This piece joins a robot's welded beam to the rails its carriage runs on. The beam is a steel tube 160 mm wide. From the tube's middle line, two size 20 rails, 1,260 mm long, lie at y = ±60, and a 20 mm square rack occupies y = -36 to -16. Rails and rack must be parallel to each other. The carriage and its load weigh 70 kg and tilt the rails with about 300 N·m. At the far end a stop block, centred on y = -60, takes about 6 kN along the beam, 48 mm above the bed. Two M8 switches that sense steel flags travel along the bed, one in front at y = -83 and one behind at y = 87, and must not see it. The robot is lifted by two M12 eye bolts here. Three M10 screws in the beam's foot, at y = 65, are tightened with a long key down through tube and bed, and an M8 screw through the carriage locks it to the bed for transport. We build 300 a year.

One steel plate carries both rails and the rack, so a single set-up can cut every seat. Mild steel welds to the tube. The outline is laser-cut; seats and holes are machined only after welding, because weld heat bows a bed 1,296 mm long.

The tilt puts 300 / 0.12 = 2.5 kN on each rail line, which M5 screws every 60 mm hold. A rib 3 mm high and 14 wide stands between front rail and rack. Both lie against it, so their spacing is cut, not adjusted. The rear rail has no rib: it is set parallel to the front one with a dial gauge before its screws are tightened.

The stop block gets a 10 mm dowel, which sees 6,000 / 78.5 = 76 MPa in shear, and two M8 threads against tipping. The front edge is cut back to y = -71, 1 mm outside the rail, and the rear edge ends at y = 75, which keeps the bed 8 mm away from either switch. Five windows between the rails save weight, and the eye bolts sit in solid plate beside them. The three holes for the key lie under the rear rail, so the foot's screws are tightened before that rail goes on.

CAD program (build123d, mm):

```python
"""Rail bed. One ladder carries both rails; the front rail and the rack lie against its rib."""

import math
from build123d import *

Z = Vector(0, 0, 1)
DOWN = (Align.CENTER, Align.CENTER, Align.MAX)
PIN_FIT = 0.02
MODULE = 2
TOOTH_PITCH = math.pi * MODULE
RACKS = {"traverse": dict(side=20, teeth=171, screw=5, back=7.5, step=100), "kick": dict(side=15, teeth=134, screw=4, back=5, step=110), "lift": dict(side=15, teeth=121, screw=4, back=5, step=100)}
GUIDES = {15: dict(rail=15, high=15, seat=9.7, sink=7.5, hole=4.5, screw=4, block=(61.4, 34, 28), gap=4.3, holes=(26, 26), deep=5),
          20: dict(rail=20, high=17.5, seat=9, sink=9.5, hole=6, screw=5, block=(77.5, 44, 30), gap=4.6, holes=(36, 32), deep=6)}
GUIDES["20 short"] = GUIDES[20] | dict(block=(57, 44, 30), holes=(0, 32))
RAIL_PITCH = 60
RAIL_END = 20
SHOULDER_H = 3
FOOT_REAR_BOLTS = [(x, 65) for x in (-60, 0, 60)]
ACCESS_D = 12  # for a driver, down through the beam
BEAM_W = 160
BED_T, BED_X, BED_Y, BED_RIB_X, BED_WINDOW_Y = 10, (-1104, 192), (-78, 75), (-1060, 140), (-10, 44)
BED_WINDOWS = [(-1080, -800), (-780, -500), (-460, -255), (-235, -30), (6, 140)]
BED_RELIEF_X, BED_RELIEF_Y = (-1000, 120), -71  # keeps the bed's steel out of the dog switch's field
LIFTING_EYES, TRANSPORT_LOCK = [(-480, 17), (160, 17)], (-12, 17)  # M12 for two eye bolts, M8 for a screw through the carriage
TRAVERSE_RAIL_X, TRAVERSE_RAIL_L, TRAVERSE_RAIL_Y = -1070, 1260, 60
TRAVERSE_RACK_X, TRAVERSE_PITCH_Y = -1125, -18
BED_RIB_Y = GUIDES[20]["rail"] / 2 - TRAVERSE_RAIL_Y, TRAVERSE_PITCH_Y + MODULE - RACKS["traverse"]["side"]
STOP_X = -1088
STOP_Y = -60
STOP_SCREWS = [(6, -10), (6, 10)]
STOP_DOWEL = (0, 0)


def on(normal, points):
    """Places on a face, their z out of the face."""
    return [Location(Plane(origin=point, z_dir=normal)) for point in points]


def flat(points, z):
    return [(x, y, z) for x, y in points]


def block(x, y, z, mode=Mode.ADD):
    """A box between two values on each axis."""
    with Locations((sum(x) / 2, sum(y) / 2, sum(z) / 2)):
        Box(abs(x[1] - x[0]), abs(y[1] - y[0]), abs(z[1] - z[0]), mode=mode)


def span(x, y, radius=0, mode=Mode.ADD):
    """A rectangle between two values on each axis of the sketch."""
    with Locations((sum(x) / 2, sum(y) / 2)):
        size = abs(x[1] - x[0]), abs(y[1] - y[0])
        RectangleRounded(*size, radius, mode=mode) if radius else Rectangle(*size, mode=mode)


def tight(d):
    """The reamed hole that an m6 dowel is pressed into."""
    return round(d - PIN_FIT, 2)


def drill(places, d, depth):
    with Locations(*places):
        Cylinder(d / 2, depth, align=DOWN, mode=Mode.SUBTRACT)


def rail_holes(length):
    count = (length - 2 * RAIL_END) // RAIL_PITCH
    return [(length - count * RAIL_PITCH) // 2 + i * RAIL_PITCH for i in range(count + 1)]


def rack_holes(kind):
    length, step = RACKS[kind]["teeth"] * TOOTH_PITCH, RACKS[kind]["step"]
    count = int((length - 40) // step)
    return [round((length - count * step) / 2) + i * step for i in range(count + 1)]


TRAVERSE_RAIL_SCREWS = [(TRAVERSE_RAIL_X + s, side * TRAVERSE_RAIL_Y) for side in (-1, 1) for s in rail_holes(TRAVERSE_RAIL_L)]
TRAVERSE_RACK_SCREWS = [(TRAVERSE_RACK_X + s, TRAVERSE_PITCH_Y + MODULE - RACKS["traverse"]["side"] + RACKS["traverse"]["back"]) for s in rack_holes("traverse")]
STOP_BLOCK_SCREWS, STOP_BLOCK_DOWEL = [(STOP_X + x, STOP_Y + y) for x, y in STOP_SCREWS], (STOP_X + STOP_DOWEL[0], STOP_Y + STOP_DOWEL[1])

with BuildPart() as bed:
    with BuildSketch():
        span(BED_X, BED_Y)
        for window in BED_WINDOWS:
            span(window, BED_WINDOW_Y, 10, Mode.SUBTRACT)
        span(BED_RELIEF_X, (-BEAM_W, BED_RELIEF_Y), 5, Mode.SUBTRACT)
    extrude(amount=BED_T)
    block(BED_RIB_X, BED_RIB_Y, (BED_T, BED_T + SHOULDER_H))
    for holes, d in ((TRAVERSE_RAIL_SCREWS + TRAVERSE_RACK_SCREWS, 5), (STOP_BLOCK_SCREWS + [TRANSPORT_LOCK], 8), ([STOP_BLOCK_DOWEL], tight(10)), (LIFTING_EYES, 12), (FOOT_REAR_BOLTS, ACCESS_D + 0.5)):
        drill(on(Z, flat(holes, BED_T)), d, BED_T)

result = bed.part
```
